- Guides a welding torch's hose package, 32 mm thick, round a bend behind a robot's arm. On this rest, the hose should not bend tighter than 200 mm at its centre line.
- It is fixed to a flat steel plate, which lies under it only from −51° to +32°; both ends stand free. Datum: centre of the bend, on the plate's face.
- Two 4.8 × 16 mm tapping screws come through the 5 mm plate at radius 219 mm, at +23° and −41°.
- Two M6 cap screw heads, 10 mm across and 6 mm high, stand up from the plate at (219, 31) and (219, −65).
- Two cable ties, 4.8 mm wide, hold the hose on it.
- Hose pull up to 100 N; hot spatter.
- 4,000 needed each year.

The hose lies against the outside of an arc of 239 mm radius, so its centre line bends at 255 mm. The arc runs from −68° to +48°, and its ends are rounded with 12 mm, which only spares the hose a sharp edge. Pulled inward over an end, its centre line would bend at 28 mm, far below the 200 mm allowed, so the hose must be led off both ends straight, along the tangent.

A solid block would sink and warp in the mould. I make it an open tray, 40 mm high, with 2.5 mm walls and five cross ribs, in PA6 with 30% glass. Draft of 0.7° lets the cells leave the tool.

Two bosses with 4 mm holes take the tapping screws. Two 11 mm holes in the floor let the M6 heads stand inside the tray, so that it lies flat on the plate. Slots in the floor, just behind the outer wall, lead the ties round hose and wall near both ends.

CAD program (FreeCAD, mm):

```python
"""Hose saddle."""

import math
import FreeCAD as App
import Part
from FreeCAD import Vector

Z = Vector(0, 0, 1)
DOWN = Vector(0, 0, -1)
SINK = {3: 6, 4: 8, 5: 9.5, 6: 11, 10: 18}  # counterbores for cap screws


def polar(radius, angle):
    return radius * math.cos(math.radians(angle)), radius * math.sin(math.radians(angle))


def oblong(x0, y0, x1, y1, radius):
    return [(x1, y1, radius), (x0, y1, radius), (x0, y0, radius), (x1, y0, radius)]


def corner_ways(corners):
    """For each corner (x, y, radius) of a counterclockwise outline: its point, radius, the ways in and out, and the turn."""
    points = [Vector(c[0], c[1], 0) for c in corners]
    for k, point in enumerate(points):
        into = (point - points[k - 1]).normalize()
        out = (points[(k + 1) % len(points)] - point).normalize()
        yield point, corners[k][2], into, out, math.atan2(into.cross(out).z, into.dot(out))


def grown(corners, by):
    """The same outline, larger all round."""
    moved = []
    for point, radius, into, out, turn in corner_ways(corners):
        p = point + (into + out).cross(Z) * (by / (1 + into.dot(out)))
        moved.append((p.x, p.y, radius and max(radius + math.copysign(1, turn) * by, 1.5)))
    return moved


def outline(corners, z):
    """A wire of straight lines and corner radii at height z."""
    lift = Vector(0, 0, z)
    ends, arcs = [], []
    for point, radius, into, out, turn in corner_ways(corners):
        reach = radius * math.tan(abs(turn) / 2)
        start, end = point - into * reach, point + out * reach
        ends.append((start + lift, end + lift))
        if radius:
            center = start + Z.cross(into) * math.copysign(radius, turn)
            middle = center + (point - center).normalize() * radius
            arcs.append(Part.Arc(start + lift, middle + lift, end + lift).toShape())
        else:
            arcs.append(None)
    edges = []
    for k, arc in enumerate(arcs):
        if arc:
            edges.append(arc)
        a, b = ends[k][1], ends[(k + 1) % len(ends)][0]
        if (a - b).Length > 1e-6:
            edges.append(Part.LineSegment(a, b).toShape())
    return Part.Wire(edges)


def tiers(corners, levels):
    """A drafted body: the outline at each (z, growth)."""
    return Part.makeLoft([outline(grown(corners, by), z) for z, by in levels], True, True)


def slope(height, angle):
    return abs(height) * math.tan(math.radians(angle))


def pocket(corners, mouth, depth, angle):
    """A cast pocket with its mouth at the given height, which narrows toward its floor."""
    return tiers(corners, [(mouth, 0), (mouth - depth, -slope(depth, angle))])


def boss(at, d, depth, angle):
    """A round pad with its top at at; with a negative angle, a cored hole."""
    return Part.makeCone(d / 2, d / 2 + depth * math.tan(math.radians(angle)), depth, at, DOWN)


def edges_at(shape, z):
    return [e for e in shape.Edges if abs(e.CenterOfMass.z - z) < 1e-3]


GUARD_X = -42
GUARD_Z = 305
GUARD_SCREWS = [(GUARD_X + u * 66 / 2, GUARD_Z + v * 96 / 2) for u, v in ((1, 1), (-1, 1), (-1, -1), (1, -1))]
SADDLE_AT, SADDLE_IN, SADDLE_OUT, SADDLE_ARC, SADDLE_W, SADDLE_WALL = (-294, 322), 195, 239, (-68, 48), 40, 2.5
SADDLE_SCREWS = [polar(219, angle) for angle in (23, -41)]
SADDLE_RIBS = (-52, -30, -9, 12, 34)
SADDLE_END_R, SADDLE_END_RIB_R = 213, 201  # a ring and a short rib under the floor at each end, 2 and 3 below z = 0, beyond the plate
STRAP_ANGLES = (41, -60)
STRAP_W = 4.8
STRAP_R = SADDLE_OUT - 5


def bow(start, end):
    """The outline of the saddle between two of its ribs or ends."""
    def corner(radius, angle, way):
        rounding, past = (4.5, 3.4) if angle in SADDLE_RIBS else (12, 12)
        x, y = polar(radius, angle - way * 0.9)
        dx, dy = polar(past + 1.6, angle + way * 89.1)
        return x + dx, y + dy, rounding

    def middle(radius):
        x, y = polar(radius / math.cos(math.radians((end - start) / 2 - 0.9)), (start + end) / 2)
        return x, y, radius

    return [corner(SADDLE_OUT, start, -1), middle(SADDLE_OUT), corner(SADDLE_OUT, end, 1),
            corner(SADDLE_IN, end, 1), middle(SADDLE_IN), corner(SADDLE_IN, start, -1)]


cells = (SADDLE_ARC[0], *SADDLE_RIBS, SADDLE_ARC[1])
saddle = pocket(bow(*SADDLE_ARC), SADDLE_W, SADDLE_W, 0.7)
saddle = saddle.makeFillet(3, edges_at(saddle, 0))
for start, end in zip(cells, cells[1:]):
    cell = pocket(grown(bow(start, end), -SADDLE_WALL), SADDLE_W, SADDLE_W - SADDLE_WALL, 0.7)
    saddle = saddle.cut(cell.makeFillet(1, edges_at(cell, SADDLE_WALL)))

saddle = saddle.fuse([boss(Vector(x, y, 16), 10, 14, 1) for x, y in SADDLE_SCREWS])
saddle = saddle.cut([boss(Vector(x, y, 16), 4, 16, -0.6) for x, y in SADDLE_SCREWS])
saddle = saddle.cut([Part.makeCylinder(SINK[6] / 2, SADDLE_WALL, Vector(x - SADDLE_AT[0], z - SADDLE_AT[1], 0))
                     for x, z in GUARD_SCREWS[1:3]])  # for the M6 heads on the plate

for end, way in zip(SADDLE_ARC, (1, -1)):
    at = Vector(*polar(SADDLE_END_R, end + way * 2), 0)
    ring = Part.makeCone(5.5, 5.2, 2, at, DOWN).cut(Part.makeCone(3, 3.3, 2, at, DOWN))
    rib = tiers(oblong(SADDLE_END_RIB_R - 1, -12, SADDLE_END_RIB_R + 1, 12, 0), [(-3, 0), (0.5, slope(3.5, 3))])
    saddle = saddle.fuse([ring, rib.rotated(Vector(0, 0, 0), Z, end + way * 4)])

# slots of the straps
slot = Part.makeBox(3, STRAP_W + 1.4, SADDLE_WALL, Vector(STRAP_R - 3, -(STRAP_W + 1.4) / 2, 0))
saddle = saddle.cut([slot.rotated(Vector(0, 0, 0), Z, angle) for angle in STRAP_ANGLES])

result = saddle.removeSplitter()
Part.show(result)
```
